Ten thousand of these a year drive a double-acting cylinder with a 32 H11 bore, at up to 12 bar. The piston carries two lip seals (3.5 mm wide grooves, 24 mm floor), a guide band 4 mm wide with a 29 mm bore, and a split magnet ring 31.5 x 25 x 4. It sits on an 8.47 mm pilot between two flat 18 mm sleeve ends that clamp it with 13.8 kN, and air must not leak along the pilot past an 8.5 x 1.5 O-ring. At each end of the stroke it lands on a soft ring, 28.2 to 30.6 mm across, with up to 830 N. Keep it within 24 mm: ISO 15552 fixes the cylinder's length, and the 100 mm stroke, the caps and the soft rings leave no more.

All the rings must run true to the bore hole, so the piston is turned from 6061-T6 bar with the hole and every groove cut in one holding. It is light, and doesn't shunt the magnet's field.

The length is the sum of its rings: two 3.5 mm and two 4.2 mm grooves, lands of 1.5 to 1.6 mm between them and 2 mm at the ends, 24 mm in all. The soft stops push on those end lands outside the seal groove's floor. With 830 N acting 2.7 mm out, their root sees about 45 MPa.

At 31.5 mm the metal stays 0.25 mm off the bore and leaves contact to the band.

The O-ring lies in a 10.9 mm counterbore, 2.5 mm deep, which the sleeve closes. The counterbore's tapered mouth squeezes it as it is pushed in. On that side the sleeve still bears on about 148 mm², at an average of 93 MPa.

The part in FreeCAD (millimetres):

```python
"""Piston."""

import math

import FreeCAD as App
import Part
from FreeCAD import Vector

BORE = 32
EDGE = 0.3
LEAD_IN = 0.5
SEAL_SLOPE = math.tan(math.radians(20))
PISTON_D, PISTON_L, PISTON_BORE = BORE - 0.5, 24, 8.5
SEAL_GROOVE_Z, SEAL_GROOVE_W, SEAL_GROOVE_D = 6.5, 3.5, 24  # housing of a 32 x 24 U-cup
MAGNET_Z, MAGNET_GROOVE_W, MAGNET_BORE = -5, 4.2, 25
BAND_Z, BAND_GROOVE_W, BAND_BORE = 0.8, 4.2, 29
GLAND_DEPTH = 1.2
PISTON_GLAND_D, PISTON_GLAND_L, PISTON_GLAND_LEAD_L = PISTON_BORE + 2 * GLAND_DEPTH, 2.5, 1  # the sleeve closes it
PISTON_GROOVES = [
    (SEAL_GROOVE_Z, SEAL_GROOVE_W, SEAL_GROOVE_D),
    (BAND_Z, BAND_GROOVE_W, BAND_BORE),
    (MAGNET_Z, MAGNET_GROOVE_W, MAGNET_BORE),
    (-SEAL_GROOVE_Z - SEAL_GROOVE_W, SEAL_GROOVE_W, SEAL_GROOVE_D),
]


def half_section(points):
    """A face of (radius, z) corners, to be revolved about z."""
    corners = [Vector(r, 0, z) for r, z in points]
    return Part.Face(Part.makePolygon(corners + corners[:1]))


def ring_section(inner_d, outer_d, z, length):
    """The half section of a plain ring or groove."""
    return half_section([(inner_d / 2, z), (outer_d / 2, z), (outer_d / 2, z + length), (inner_d / 2, z + length)])


def seal_lead(d, z, length):
    """The half section of a cone that opens a bore of that diameter toward its mouth at z."""
    return half_section([(0, z), (d / 2 + length * SEAL_SLOPE, z), (d / 2, z - length), (0, z - length)])


def revolve(section):
    """The solid that a half section sweeps in a full turn about z."""
    return section.revolve(Vector(0, 0, 0), Vector(0, 0, 1), 360)


def circles(shape, d, z):
    """The round edges of that diameter at that height."""
    rounds = [e for e in shape.Edges if isinstance(e.Curve, Part.Circle)]
    return [e for e in rounds if abs(e.Curve.Radius - d / 2) < 1e-4 and abs(e.Curve.Center.z - z) < 1e-4]


end = PISTON_L / 2
piston = Part.makeCylinder(PISTON_D / 2, PISTON_L, Vector(0, 0, -end))
piston = piston.makeChamfer(LEAD_IN, circles(piston, PISTON_D, -end) + circles(piston, PISTON_D, end))
for z, width, floor_d in PISTON_GROOVES:
    piston = piston.cut(revolve(ring_section(floor_d, BORE, z, width)))
piston = piston.cut(Part.makeCylinder(PISTON_BORE / 2, PISTON_L, Vector(0, 0, -end)))
piston = piston.cut(Part.makeCylinder(PISTON_GLAND_D / 2, PISTON_GLAND_L, Vector(0, 0, end - PISTON_GLAND_L)))
piston = piston.cut(revolve(seal_lead(PISTON_GLAND_D, end, PISTON_GLAND_LEAD_L)))
piston = piston.removeSplitter()
piston = piston.makeChamfer(EDGE, circles(piston, PISTON_BORE, -end))

result = piston
Part.show(result)
```
